Joins a belt-drive servo motor to a machine. Positions are from the shaft's axis, x toward the motor's connectors.
- Motor flange: 116 square and 10 thick, with a spigot of 110 j6 x 3.5 and four 9 mm holes on a 130 circle, at the corners. It is fixed from the motor's side.
- Machine: four M8 screws on 100 (x) by 182 (y), centred at x = -12.
- The motor must shift 10 mm along x to tension the belt.
- A pulley 47 across stands in front of the flange and must pass through.
- The belt pulls with up to 2000 N along x, 31 mm ahead of the flange.
- Coolant mist. 6,000 a year.

This is a flat plate with holes, so it's laser cut from S235. Both sides are then faced, since the motor's squareness to the belt depends on them, and the bore is machined.

Thickness follows from the thread: M8 x 20 screws through the 10 mm flange reach 10 mm into a plate of 11 and stay below its front face. The 110.1 bore takes the spigot and is wide enough for the pulley.

The slots are 20 x 10, lying along x. An M8 screw has 12 mm of travel in them. Around them the plate measures 140 x 202, which leaves 5 mm of steel beyond each slot in y and 10 in x. With their chamfers the slots are 11.6 wide at the faces, so the 13 mm head of an M8 screw would rest on 0.7 mm each side and sink in. Each of the machine's screws therefore gets a thick washer, 21 across and 4 thick; four must be packed with the plate, and the model doesn't have them yet. A washer rests on 4.7 mm at the slot's inner side and 3.4 at its outer side, where it overhangs the plate's edge by 0.5. Washer and plate take up 15 mm, so an M8 x 25 screw reaches 10 into the machine.

The machine's offset puts the bore close to one edge, where only 3 mm remain. The outline and the slots are chamfered 0.8, and the bore 0.6 on the motor's side. The bore's front edge and the threaded holes are drawn sharp and must be deburred. The plate is blackened against rust.

CAD program (FreeCAD, mm):

```python
"""Adapter plate."""

import math
import FreeCAD as App
import Part
from FreeCAD import Vector

SIDE = 116
HALF = SIDE / 2
PILOT_D = 110
BOLT_CIRCLE = 130
LEAD_IN = 0.6
PLATE_W, PLATE_H, PLATE_T, PLATE_EDGE = 140, 202, 11, 0.8
PLATE_BORE = PILOT_D + 0.1
PLATE_X = HALF - PLATE_W / 2
PLATE_SLOT, PLATE_SLOT_PITCH = (20, 10), (100, 182)


def polar(r, angle):
    return r * math.cos(math.radians(angle)), r * math.sin(math.radians(angle))


def corners(circle):
    return [polar(circle / 2, 45 + 90 * k) for k in range(4)]


def slot(x, y, length, width, depth):
    r = width / 2
    a = length / 2 - r
    p1, p2 = Vector(x - a, y - r, 0), Vector(x + a, y - r, 0)
    p3, p4 = Vector(x + a, y + r, 0), Vector(x - a, y + r, 0)
    wire = Part.Wire([
        Part.LineSegment(p1, p2).toShape(),
        Part.Arc(p2, Vector(x + a + r, y, 0), p3).toShape(),
        Part.LineSegment(p3, p4).toShape(),
        Part.Arc(p4, Vector(x - a - r, y, 0), p1).toShape(),
    ])
    return Part.Face(wire).extrude(Vector(0, 0, -depth))


PLATE_SLOTS = [(PLATE_X + i * PLATE_SLOT_PITCH[0] / 2, j * PLATE_SLOT_PITCH[1] / 2) for i, j in ((1, 1), (-1, 1), (-1, -1), (1, -1))]

plate = Part.makeBox(PLATE_W, PLATE_H, PLATE_T, Vector(PLATE_X - PLATE_W / 2, -PLATE_H / 2, -PLATE_T))
for x, y in PLATE_SLOTS:  # the plate is shifted in these to tension the belt; thick washers, 21 x 4, bridge them
    plate = plate.cut(slot(x, y, *PLATE_SLOT, PLATE_T))

# every edge of the top and bottom faces
edges = [e for e in plate.Edges if abs(e.CenterOfMass.z + PLATE_T / 2) > PLATE_T / 4]
plate = plate.makeChamfer(PLATE_EDGE, edges)

plate = plate.cut(Part.makeCylinder(PLATE_BORE / 2, PLATE_T + 2, Vector(0, 0, -PLATE_T - 1)))
plate = plate.cut(Part.makeCone(PLATE_BORE / 2 - LEAD_IN, PLATE_BORE / 2 + LEAD_IN, 2 * LEAD_IN, Vector(0, 0, -2 * LEAD_IN)))
for x, y in corners(BOLT_CIRCLE):
    plate = plate.cut(Part.makeCylinder(8 / 2, PLATE_T + 2, Vector(x, y, -PLATE_T - 1)))

result = plate
Part.show(result)
```
